In a tilting milling head, ten cables and hoses come out of a turning sleeve and must cross to the fixed arm. They lie as a flat band that winds on and off a drum fixed to the sleeve.

Datum: the sleeve's end, on its axis.
- Sleeve: 34 mm outside, 30 mm bore with a 1 mm chamfer at its end, plastic, may be drilled. Its last 11.5 mm are free; behind them screw heads spin.
- Band: 28 mm wide, from 6 to 34 mm beyond the datum, in two layers. The inner layer's 4 mm lines run at 42 mm radius. Outer lines are up to 8 mm.
- Rotation: 260°. One cable tie, 4.8 mm wide, holds the band on the drum; at least 5° stays wound.
- A fixed floor round the drum, from 3 to 6 mm beyond the datum, has a 110 mm hole; a cover lies 38 mm beyond the datum.
- Torque about 0.6 N m. Lines must not chafe.

30 a year.

Barrel, floor, hub and a flared mouth in one thin-walled piece suit nylon powder printing; 30 a year do not pay for a mould. PA12 is tumbled smooth for the lines.

The barrel is 80 mm across, so 4 mm lines run at 42 mm radius. Its wall is 2 mm thick and 30 mm high, 2 mm taller than the band and 2 mm short of the cover. It covers 285° from the tie, against the 265° that the band can wrap. A 60° gap lets the lines in from the sleeve, and its edges are rounded.

The floor is 107 mm across, which leaves 1.5 mm in the fixed hole. A slot in it and a notch in the wall locate the tie.

The hub grips 10 mm of the sleeve. It is 51 mm square, so two 3 x 10 mm screws seat on flats and end 0.5 mm short of the sleeve's bore. From there the mouth widens from 32 to 52 mm, so that lines turn outwards without an edge.

The model, in build123d:

```python
"""Cable drum. About the sleeve's axis, with z pointing away from the sleeve, whose end is at z = -6; the band lies on z = 0, and is tied at +x."""

import math
from build123d import *

LEAD_IN = 0.6  # chamfer of seats and shaft ends
SLEEVE = (34, 30, 104)
B_OUTPUT_X = 80
LOOP_X = 190
LOOP_R = (42, 48)
BAND = (12, 28)
LOOP_FLOOR = 3
LOOP_WALL = (2, 30)
DRUM_NOSE = 15
DRUM_GAP = 60
DRUM_HUB, DRUM_FIT, DRUM_PLAY, DRUM_MOUTH = (51, 15, 10), 0.3, 1.5, 52  # hub: across, corner radius, length on the sleeve; play: round the flange
GUIDE_R = 55
CABLE_TIE_SLOT = 5.5
CABLE_TIE_BITE = 0.2
AIR_HOSE = 4
SLEEVE_MOUTH = 1
X, Y, Z = Vector(1, 0, 0), Vector(0, 1, 0), Vector(0, 0, 1)
LOW = (Align.CENTER, Align.CENTER, Align.MIN)


def at(x=0, y=0, z=0, up=Z, along=None):
    """The place whose z axis points up and whose x axis points along."""
    return Plane((x, y, z), along or (Y if abs(up.X) > 0.9 else X), up).location


def polar(r, degrees):
    return r * math.cos(math.radians(degrees)), r * math.sin(math.radians(degrees))


def drill(d, points, depth, into=Z):
    with Locations(*[at(*p, into) for p in points]):
        Cylinder(d / 2, depth, align=LOW, mode=Mode.SUBTRACT)


def lead_in(d, point, into=-Z):
    with Locations(at(*point, into)):
        Cone(d / 2 + LEAD_IN, d / 2, LEAD_IN, align=LOW, mode=Mode.SUBTRACT)


def boss(d, z0, z1, mode=Mode.ADD):
    with Locations((0, 0, min(z0, z1))):
        Cylinder(d / 2, abs(z1 - z0), align=LOW, mode=mode)


def slab(size, r=0, x=0, y=0, z=0, mode=Mode.ADD):
    """A plate that lies on z, with corners of radius r."""
    with BuildSketch(Plane.XY.offset(z)) as outline:
        with Locations((x, y)):
            RectangleRounded(size[0], size[1], r) if r else Rectangle(size[0], size[1])
    extrude(outline.sketch, amount=size[2], mode=mode)


def prism(corners, height, plane=Plane.XY, r=0, mode=Mode.ADD):
    with BuildSketch(plane) as outline:
        Polygon(*corners, align=None)
        if r:
            fillet(outline.vertices(), r)
    extrude(outline.sketch, amount=height, dir=plane.z_dir, mode=mode)


def spin(corners, mode=Mode.ADD):
    """The outline (radius, z) turned about z."""
    with BuildSketch(Plane.XZ) as outline:
        Polygon(*corners, align=None)
    revolve(outline.sketch, Axis.Z, mode=mode)


DRUM_R, SLEEVE_END = LOOP_R[0] - AIR_HOSE / 2, B_OUTPUT_X + SLEEVE[2] - LOOP_X
DRUM_TIE_AT = (DRUM_R - LOOP_WALL[0] - CABLE_TIE_BITE, 0)


def tie_way(x, y):
    """A slot through the floor and a notch in the top of a wall whose back is at x."""
    t, height = LOOP_WALL
    for z, depth in ((-LOOP_FLOOR, LOOP_FLOOR), (BAND[1], height - BAND[1])):
        slab((BAND[0] + 3 * t, CABLE_TIE_SLOT, depth), 0, x + (t + BAND[0]) / 2, y, z, Mode.SUBTRACT)


(t, height), (across, r, seat) = LOOP_WALL, DRUM_HUB
foot, bore, neck = SLEEVE_END - seat, SLEEVE[0] + DRUM_FIT, SLEEVE[1] / 2 + SLEEVE_MOUTH
with BuildPart() as piece:
    boss(2 * DRUM_R, 0, height)
    boss(2 * (DRUM_R - t), 0, height, Mode.SUBTRACT)
    prism([(0, 0), polar(2 * DRUM_R, -DRUM_NOSE - DRUM_GAP), polar(2 * DRUM_R, -DRUM_NOSE)], height, mode=Mode.SUBTRACT)
    fillet([edge for face in piece.faces().filter_by(Axis.Z, reverse=True).filter_by(GeomType.PLANE) for edge in face.edges().filter_by(Axis.Z)], 0.4 * t)
    boss(2 * (GUIDE_R - DRUM_PLAY), -LOOP_FLOOR, 0)
    slab((across, across, -foot), r, z=foot)
    spin([(0, foot), (bore / 2, foot), (bore / 2, SLEEVE_END), (neck, SLEEVE_END), (neck + t, SLEEVE_END + t), (DRUM_MOUTH / 2, 0), (0, 0)], Mode.SUBTRACT)
    lead_in(bore, (0, 0, foot), Z)
    for way in (X, Y):
        drill(2.5, [(0, 0, foot + seat / 2)], across, way)
    tie_way(*DRUM_TIE_AT)

result = piece.part
```
